Between the two stages of a vane vacuum pump we need a plate that also carries the inner ends of both steel rotors. Take the shaft axis as datum, y up, and z forward from the first stage's face.

Both iron stators are 102 mm wide and have 64 mm bores centred at (0, −4). M6 tie screws pass at (±24, 42) and (±32, −35), 6 mm dowels at (±41, −14). An 85×2 O-ring seals each joint against 1.5 bar. The rotors run 0.03 mm from the plate. Their journals share a bush, 21 mm outside and 25 long.

Gas leaves the first stage at (19, 25) and enters the second at (−22, 25). Oil arrives from the front at (36, 8). It feeds the bush, where it must lose its air, and about 50 cm³ a minute goes into the second stage. The stators' valve wells, floors at y 40, must share their oil.

Yearly need: 4,000.

The plate is a wall, a bearing seat and a manifold in one. Grey iron grows like the iron stators, so the dowels keep the bush in line with their bores as the pump warms. It is sand-cast, drilled, and ground on both faces.

- **Thickness:** 26 mm, so the 25 mm bush lies 0.5 mm below each face and cannot touch a rotor.
- **Gas:** a 10 mm pocket, 18 mm deep, enters from each face, and a 9 mm cross-drilling joins the two. A straight hole at (19, 25) would open into the second stage at the wrong place: its edge lies 34.7 − 5 = 29.7 mm from the second bore's centre, inside the 32 mm radius.
- **Oil:** a 5 mm gallery from the right edge feeds a 0.4 mm jet into the second stage and breaks into the bush's seat. A drilling from the top joins the bush to the gas passage, where the oil gives off its air.
- **Wells:** the top edge falls with the casting's draft from y 49 at the first stage to y 48.5 at the second, and dams them 8.5 mm deep. A 5 mm hole just above their floors joins them.

The model, in FreeCAD:

```python
"""Middle plate."""

import math
import FreeCAD as App
import Part
from FreeCAD import Vector

RING_W = 2.5
RING_DEPTH = 1.5
SEAT_LEAD = 0.8
SEAT_ANGLE = 30
MIDDLE_T = 26
BLOCK_HALF, BLOCK_BOTTOM, DECK = 51, -49, 50
WELL_FLOOR, VALVE_X = 40, 11
TIES = [(-24, 42), (24, 42), (32, -35), (-32, -35)]
DOWELS = [(-41, -14), (41, -14)]
BLOCK_RING = [(52.5, 34, 12), (0, -104, 35.5), (-52.5, 34, 12)]  # O-ring 85 x 2, round bore and ports, inside the screws and dowels
BUSH_D = 21
TRANSFER_OUT = (19, 25)
TRANSFER_IN = (-22, 25)
OIL_FEED = (36, 8)
OIL_JET, JET_D, GALLERY_D, GALLERY_Z = (28, OIL_FEED[1]), 0.4, 5, 20  # the jet passes about 50 cm3 of warm oil a minute
BALL_SEAT = 3


def hole(d, depth, point, out=Vector(0, 0, 1)):
    """A hole from a point of a face, whose outward direction is given."""
    return Part.makeCylinder(d / 2, depth, Vector(*point), out * -1)


def through(t):
    """Tie screw and dowel holes of a piece of the block."""
    return [hole(6.6, t + 1, (x, y, t)) for x, y in TIES] + [hole(6, t + 1, (x, y, t)) for x, y in DOWELS]


def cornered(corners, grow=0, z=0):
    """A wire round clockwise (x, y, radius) corners, offset outwards by grow."""
    points = [Vector(x, y, z) for x, y, r in corners]
    arcs = []
    for i, (x, y, r) in enumerate(corners):
        a = (points[i] - points[i - 1]).normalize()
        b = (points[(i + 1) % len(points)] - points[i]).normalize()
        first, last = Vector(-a.y, a.x, 0), Vector(-b.y, b.x, 0)
        middle = (first + last).normalize()
        centre = points[i] - middle * (r / middle.dot(first))
        arcs.append([centre + n * (r + grow) for n in (first, middle, last)])
    edges = []
    for arc, following in zip(arcs, arcs[1:] + arcs[:1]):
        edges.append(Part.Arc(*arc).toShape())
        edges.append(Part.LineSegment(arc[2], following[0]).toShape())
    return Part.Wire(edges)


def groove(side, width, depth, level):
    """A pry slot that runs out of the block's side; depth is signed along z."""
    x0, x1, y, r = side * (BLOCK_HALF - 4), side * (BLOCK_HALF + 2), 41, width / 2
    end = Part.Arc(Vector(x0, y + r, level), Vector(x0 - side * r, y, level), Vector(x0, y - r, level)).toShape()
    sides = Part.makePolygon([Vector(x0, y - r, level), Vector(x1, y - r, level),
                              Vector(x1, y + r, level), Vector(x0, y + r, level)])
    return Part.Face(Part.Wire([end] + sides.Edges)).extrude(Vector(0, 0, depth))


def joint(level, into):
    """O-ring groove and pry slots of a plate's face."""
    depth = Vector(0, 0, into * RING_DEPTH)
    outer = Part.Face(cornered(BLOCK_RING, RING_W / 2, level)).extrude(depth)
    inner = Part.Face(cornered(BLOCK_RING, -RING_W / 2, level)).extrude(depth)
    return [outer.cut(inner)] + [groove(side, 6, into * 2, level) for side in (-1, 1)]


def block_blank(t, angle):
    """The block's outline drawn from 0 to t, narrowing by the draft angle."""
    top = DECK - 1
    corners = [(-BLOCK_HALF, top, 5), (BLOCK_HALF, top, 5),
               (BLOCK_HALF, BLOCK_BOTTOM, 28), (-BLOCK_HALF, BLOCK_BOTTOM, 28)]
    narrowing = t * math.tan(math.radians(angle))
    return Part.makeLoft([cornered(corners), cornered(corners, -narrowing, t)], True, True)


t = MIDDLE_T
X, Y, Z = Vector(1, 0, 0), Vector(0, 1, 0), Vector(0, 0, 1)

cuts = through(t) + joint(0, 1) + joint(t, -1)
cuts += [
    hole(BUSH_D, t + 1, (0, 0, t)),
    Part.makeCone(BUSH_D / 2, BUSH_D / 2 + SEAT_LEAD * math.tan(math.radians(SEAT_ANGLE)), SEAT_LEAD, Vector(0, 0, t - SEAT_LEAD)),
    hole(10, 18, (*TRANSFER_OUT, 0), -Z),
    hole(10, 18, (*TRANSFER_IN, t)),
    hole(9, BLOCK_HALF + TRANSFER_OUT[0], (-BLOCK_HALF, TRANSFER_IN[1], t / 2), -X),
    hole(10, 11, (-BLOCK_HALF, TRANSFER_IN[1], t / 2), -X),
    hole(GALLERY_D, BLOCK_HALF - 5, (BLOCK_HALF, OIL_FEED[1], GALLERY_Z), X),  # the gallery feeds jet and bush
    hole(6, 8, (BLOCK_HALF, OIL_FEED[1], GALLERY_Z), X),
    hole(BALL_SEAT, t - GALLERY_Z, (*OIL_FEED, t)),
    hole(JET_D, 3.7, (*OIL_JET, t)),
    hole(GALLERY_D, 40, (0, DECK - 1, t / 2), Y),  # the bush's oil gives off its air to the transfer drilling, then runs into both stages
    hole(7, 12, (0, DECK - 1, t / 2), Y),  # tapping drill of the M8 x 1 thread
    hole(8, 10, (0, DECK - 1, t / 2), Y),
    hole(5, t + 1, (VALVE_X, WELL_FLOOR + 3, t)),  # oil from the exhaust valve's well covers the relief valve too
]

plate = block_blank(t, 1.1)
for c in cuts:
    plate = plate.cut(c)

result = plate.removeSplitter()
Part.show(result)
```
